Chassis of a 2.8 kg model truck, 25 a year, for grit and grass. In mm: x from the centreline, left positive; y behind the front axle; z above ground.

- Underside at z 52.
- Front bulkhead: seat rising 15° forwards through y 1, z 64; four screws.
- Steering posts, 6 mm: x ±13, y 56, feet at z 57. The front tower's brace lies on their tops, z 102, and needs a third fixing between them.
- Servo, 40 × 20: ears at z 82.5, screws at x −18 and −8, y 66 and 114.
- Battery, 47 × 96 × 25, from y 124: out from below, leads upward.
- Battery door, 3 mm, flush with the underside: screws at x 12, y 118 and 226.
- Speed controller, current sensor and fuse block: taped down above the battery, z 83, y 140 to 220.
- Gear case: screws at x ±8, y 259 and 301 from below, and z 104 through a face at y 250.
- Rear guard: screws at x ±10, y 316.
- Side frames: x ±54, y 120 and 206, z 92.
- Battery socket (−43, 113, 105), two motor plugs, side antenna.
- Landing: 84 N upward at y 0.

So many seats at odd heights and angles, for 25 pieces a year, suit one piece of PA12 sintered from powder, without a tool.

The floor is 3 mm, the outer walls 2.5 mm and the battery tunnel's 2.1 mm. A narrow keel, 64 mm wide, flares to 120 mm, which carries the side frames' seats outside the battery.

The nose is the weak place. Its plate is 35 mm wide and 3 mm thick, and alone would see 84 × 27 / 52.5 = 43 MPa at y 27, close to the nylon's strength. A spine stiffens it from there back. A 10 mm pillar between the steering posts takes the brace's third screw, and a 4 mm web carries its thrust to the battery tunnel.

That tunnel is open below for the pack, with a hatch in its roof for leads and plug. The door's screws get metal inserts, as they are undone often. The servo's rear post is slotted, so that its lead drops in. The motor plugs snap sideways into a post.

The model, in build123d:

```python
"""Tub."""

import math
from functools import cache
from build123d import *

WHEELBASE = 280
KICK_UP = 15
NOSE = Pos(0, 2, 67) * Rot(-KICK_UP, 0, 0)  # midway between the front arms' inner pins
PILOT = 2.3
CLEAR = 3.2
PLAY = 0.3
POST_X = 13
POST_Y = 56
POST_FOOT = 57
POST_TOP = 102
SERVO = (-POST_X, 100)
SERVO_EARS = 82.5
SERVO_BAY, SERVO_LEAD_W, SERVO_LEAD_Z = 41.2, 5, 61  # the lead leaves low in the end under the output
SERVO_HOLES = [(SERVO[0] + x, SERVO[1] - 10 + y) for x in (-5, 5) for y in (-24, 24)]  # standard servo, 48 x 10
CASE_FEET = [(x, WHEELBASE + y) for x in (-8, 8) for y in (-21, 21)]
FLOOR, FLOOR_T, WALL = 52, 3, 2.5
TONGUE_W, KEEL_W, TUB_W, TUB_TOP, TUB_END, TAIL_END = 17.5, 32, 60, 92, 250, 326
NOSE_FOOT = -3
NOSE_SCREWS = [(x, y) for x in (-11, 11) for y in (-14, 6)]
PILLAR, PILLAR_D, WEB_T = (0, POST_Y), 10, 4  # between the steering posts, under the front tower's brace
REAR_TOWER_X = 8
TUB_SCREW_Z = 104
GUARD_SCREWS = [(-10, 316), (10, 316)]
BATTERY_W, BATTERY_Y, BATTERY_H = 23.5, (124, 220), 25  # a short two-cell pack
ROOF, HATCH = 83, ((-24, -5), (125, 138))  # the pack's leads and plug go through the hatch in the tunnel's roof
SOCKET = (-43, 113, 105)
SOCKET_SCREWS = [(SOCKET[0], SOCKET[1] + y) for y in (-12.5, 12.5)]  # XT60 panel socket
DOOR_SCREWS = [(12, 118), (12, 226)]
FRAME_X, FRAME_SCREWS_Y = 54, (120, 206)
BULLETS = [(32, 112, 117), (38, 112, 107)]
ANTENNA = (TUB_W, 108, 87)


def polar(r, angle, about=(0, 0)):
    return (about[0] + r * math.cos(math.radians(angle)), about[1] + r * math.sin(math.radians(angle)))


def at(frame, x=0, y=0, z=0):
    return (frame * Pos(x, y, z)).position


def way(frame, x=0, y=0, z=1):
    return (at(frame, x, y, z) - frame.position).normalized()


def aim(point, z, x=None):
    """A frame at the point, with its z along the given way and its x as near to x as can be."""
    z = Vector(z).normalized()
    if x is None:
        return Location(Plane(origin=point, z_dir=z))
    return Location(Plane(origin=point, x_dir=Vector(x) - z * Vector(x).dot(z), z_dir=z))


LOW = (Align.CENTER, Align.CENTER, Align.MIN)
CUT, KEEP = Mode.SUBTRACT, Mode.INTERSECT


def rod(a, b, d, mode=Mode.ADD):
    with Locations(aim(a, Vector(b) - Vector(a))):
        Cylinder(d / 2, (Vector(b) - Vector(a)).length, align=LOW, mode=mode)


def bore(a, b, d):
    rod(a, b, d, CUT)


def lead_in(mouth, inward, d, c=0.4):
    with Locations(aim(mouth, inward)):
        Cone(d / 2 + c, d / 2 - 0.1, c + 0.1, align=LOW, mode=CUT)


def sunk_hole(mouth, depth):
    """A through hole for a 3 mm countersunk screw that goes up from the mouth."""
    with Locations(mouth):
        Cylinder(CLEAR / 2, depth, align=LOW, mode=CUT)
        Cone(3.1, 1.5, 1.6, align=LOW, mode=CUT)


def block(x, y, z, mode=Mode.ADD):
    with Locations(Pos(*(sum(side) / 2 for side in (x, y, z)))):
        Box(*(abs(b - a) for a, b in (x, y, z)), mode=mode)


def outline(points, r=0):
    """A polygon with rounded corners; a third number gives that corner a radius of its own."""
    area = sum(p[0] * q[1] - q[0] * p[1] for p, q in zip(points, [*points[1:], points[0]]))
    with BuildSketch() as sketch:
        Polygon(*[p[:2] for p in (points if area > 0 else points[::-1])], align=None)
        for p in points:
            if radius := p[2] if len(p) > 2 else r:
                fillet(sketch.vertices().sort_by_distance((*p[:2], 0))[0], radius)
    return sketch.sketch


def oblong(u, v, r=0):
    return outline([(u[0], v[0]), (u[1], v[0]), (u[1], v[1]), (u[0], v[1])], r)


def both(half):
    """The points of one half, and their mirror images."""
    return [*half, *((-p[0], *p[1:]) for p in half[::-1] if p[0])]


def tangent(a, b):
    """Where a taut belt leaves disc a and meets disc b, going anticlockwise. A disc is (u, v, radius)."""
    angle = math.degrees(math.atan2(b[1] - a[1], b[0] - a[0]) - math.acos((a[2] - b[2]) / math.dist(a[:2], b[:2])))
    return angle, polar(a[2], angle, a), polar(b[2], angle, b)


def belt(*discs):
    """The shape inside a taut belt round discs that are listed anticlockwise."""
    runs = [tangent(a, b) for a, b in zip(discs, [*discs[1:], discs[0]])]
    with BuildSketch() as sketch:
        with BuildLine():
            for disc, (before, _, meets), (angle, leaves, onward) in zip(discs, [runs[-1], *runs], runs):
                ThreePointArc(meets, polar(disc[2], before + (angle - before) % 360 / 2, disc), leaves)
                Line(leaves, onward)
        make_face()
    return sketch.sketch


def along_x(sketch, x0, x1, mode=Mode.ADD):
    extrude(Plane.YZ.offset(x0) * sketch, x1 - x0, dir=(1, 0, 0), mode=mode)


def along_y(sketch, y0, y1, mode=Mode.ADD, frame=Pos()):
    extrude(frame * (Plane.XZ.offset(-y0) * sketch), y1 - y0, dir=way(frame, 0, 1, 0), mode=mode)


def along_z(sketch, z0, z1, mode=Mode.ADD):
    extrude(Plane.XY.offset(z0) * sketch, z1 - z0, dir=(0, 0, 1), mode=mode)


def on_nose(y, z):
    p = at(NOSE, 0, y, z)
    return (p.Y, p.Z)


def door_outline(gap):
    with BuildSketch() as sketch:
        add(oblong((-BATTERY_W - 0.3 - gap, BATTERY_W + 0.3 + gap), (BATTERY_Y[0] - 0.3 - gap, BATTERY_Y[1] + 0.3 + gap), 0.5))
        add(belt(*[(*screw, 5 + gap) for screw in DOOR_SCREWS]))
    return sketch.sketch


def tub_body(inset, mode=Mode.ADD):
    """A narrow keel that flares into side pods."""
    with BuildPart() as body:
        along_y(outline(both([(KEEL_W - inset, FLOOR + (FLOOR_T if inset else 0), 2), (KEEL_W - inset, 68 + 0.7 * inset, 4),
                              (TUB_W - inset, 79 + 0.7 * inset, 4), (TUB_W - inset, 120)])), 20, TUB_END)
        along_z(outline(both([(TONGUE_W - inset, 35 - 4 * inset), (KEEL_W + 0.5 - inset, 46 - 4 * inset), (KEEL_W + 0.5 - inset, 72 + 0.4 * inset),
                              (TUB_W + 0.5 - inset, 100 + 0.4 * inset, 15),
                              (TUB_W + 0.5 - inset, 232 - 0.5 * inset, 15), (KEEL_W + 0.5 - inset, TUB_END - inset)])), 0, 130, KEEP)
    add(body.part, mode=mode)


@cache
def make_tub():
    top, (front, back) = FLOOR + FLOOR_T, BATTERY_Y
    under, over = on_nose(-24, NOSE_FOOT - FLOOR_T), on_nose(-24, NOSE_FOOT)
    run = 1 / math.tan(math.radians(KICK_UP))
    with BuildPart() as part:
        tub_body(0)
        tub_body(WALL, CUT)
        along_x(outline([(20, top), (47, top), (60, 70, 6), (72, 70, 6), (98, TUB_TOP, 10), (260, TUB_TOP), (260, 130), (20, 130)]), -70, 70, CUT)
        along_x(outline([under, (under[0] + (under[1] - FLOOR) * run, FLOOR), (50, FLOOR), (50, top), (over[0] + (over[1] - top) * run, top), over]),
                -TONGUE_W, TONGUE_W)  # nose plate
        along_z(outline(both([(KEEL_W - 4, TUB_END - 5), (TONGUE_W, TUB_END + 8), (TONGUE_W, TAIL_END, 5)])), FLOOR, top)  # tail plate
        along_y(outline(both([(24, TUB_TOP - 1), (14, TUB_SCREW_Z + 5, 4)])), TUB_END - WALL, TUB_END)
        block((-7, 7), (27.2, 64), (top - 0.5, 60))  # a spine stiffens the nose plate
        # the tower's brace is screwed to a pillar, and a web carries its thrust back to the battery tunnel
        rod((*PILLAR, top), (*PILLAR, POST_TOP), PILLAR_D)
        along_x(outline([(POST_Y, top), (front - 2, top), (front - 2, ROOF), (POST_Y + PILLAR_D, POST_TOP), (POST_Y, POST_TOP)]), -WEB_T / 2, WEB_T / 2)
        bore((*PILLAR, POST_TOP - 13), (*PILLAR, POST_TOP), PILOT)
        # battery tunnel
        block((-BATTERY_W - 2.5, BATTERY_W + 2.5), (front - 2.5, back + 2.5), (top, ROOF))
        block((-BATTERY_W - 0.4, BATTERY_W + 0.4), (front - 0.4, back + 0.4), (top, top + BATTERY_H + 0.3), CUT)
        along_z(oblong(*HATCH, 2), top + BATTERY_H, ROOF, CUT)
        for s in (1, -1):
            along_x(oblong((front + 10, back - 10), (top + 5, 74), 5), s * BATTERY_W - 3, s * BATTERY_W + 3, CUT)
            along_y(outline([(s * (BATTERY_W + 1), top - 1), (s * (KEEL_W - 1), top - 1), (s * (KEEL_W - 1), 69), (s * (TUB_W - 2), 80),
                             (s * (BATTERY_W + 1), 80)]), front - 2, front)
        for (x, y), wall in zip(DOOR_SCREWS, (front - 1, back + 1)):
            block((x - 7, x + 7), (wall, y + math.copysign(7, y - wall)), (top, 64))
            bore((x, y, FLOOR), (x, y, 62), 4)  # for an M3 insert
        # servo posts, steering post feet and seats of the side frames
        bay = [SERVO[1] - 10 + s * SERVO_BAY / 2 for s in (-1, 1)]
        for y in ((bay[0] - 8, bay[0]), (bay[1], front - 2)):
            block((SERVO[0] - 9, SERVO[0] + 9), y, (top, SERVO_EARS))
        block((SERVO[0] - SERVO_LEAD_W / 2, SERVO[0] + SERVO_LEAD_W / 2), (bay[1], front - 4), (top, SERVO_EARS), CUT)  # the lead drops in
        block((SERVO[0] - 9, SERVO[0]), (bay[1], front - 4), (top, SERVO_LEAD_Z + 5), CUT)  # and leaves sideways
        for x, y in SERVO_HOLES:
            bore((x, y, SERVO_EARS - 9), (x, y, SERVO_EARS), PILOT)
        along_z(door_outline(PLAY), FLOOR, top, CUT)
        for s in (1, -1):
            rod((s * POST_X, POST_Y, FLOOR), (s * POST_X, POST_Y, POST_FOOT), 10)
            bore((s * POST_X, POST_Y, FLOOR), (s * POST_X, POST_Y, POST_FOOT), CLEAR)
            lead_in((s * POST_X, POST_Y, FLOOR), (0, 0, 1), CLEAR, 1.85)
            bore((s * REAR_TOWER_X, TUB_END - WALL, TUB_SCREW_Z), (s * REAR_TOWER_X, TUB_END, TUB_SCREW_Z), CLEAR)
            for y in FRAME_SCREWS_Y:
                rod((s * FRAME_X, y, 78.5), (s * FRAME_X, y, TUB_TOP), 8.5)
                bore((s * FRAME_X, y, TUB_TOP - 10), (s * FRAME_X, y, TUB_TOP), PILOT)
        # the stand of the battery's socket
        x, y, z = SOCKET
        along_y(outline([(x - 4.5, 75.5), (x + 4.5, 72), (x + 4.5, z), (x - 4.5, z)]), y - 16.5, y + 16.5)
        along_x(oblong((y - 8.5, y + 8.5), (ROOF - 1, z + 5), 3), x - 5, x + 5, CUT)
        for screw in SOCKET_SCREWS:
            bore((*screw, z - 11), (*screw, z), PILOT)
        # the motor leads' bullet plugs snap sideways into a post
        (x0, y, z0), (x1, _, z1) = BULLETS
        along_y(belt((x0, z0, 5), (x1, z1, 5)), y, y + 5)
        along_y(outline([(x1 - 3, 70.5), (x1 + 3, 73), (x1 + 2, z1), (x1 - 2, z1)]), y, y + 5)
        for x, y, z in BULLETS:
            bore((x, y, z), (x, y + 5, z), 6.5)
            along_y(Pos(x, z) * outline([(0, -2.8), (2.6, -2.8), (5, -3.6), (12, -3.6), (12, 3.6), (5, 3.6), (2.6, 2.8), (0, 2.8)]), y, y + 5, CUT)
        bore((TUB_W - WALL - 1, *ANTENNA[1:]), ANTENNA, 6.5)
        for x, y in NOSE_SCREWS:
            sunk_hole(NOSE * Pos(x, y, NOSE_FOOT - FLOOR_T), FLOOR_T)
        for x, y in CASE_FEET + GUARD_SCREWS:
            sunk_hole(Pos(x, y, FLOOR), FLOOR_T)
    return part.part


result = make_tub()
```
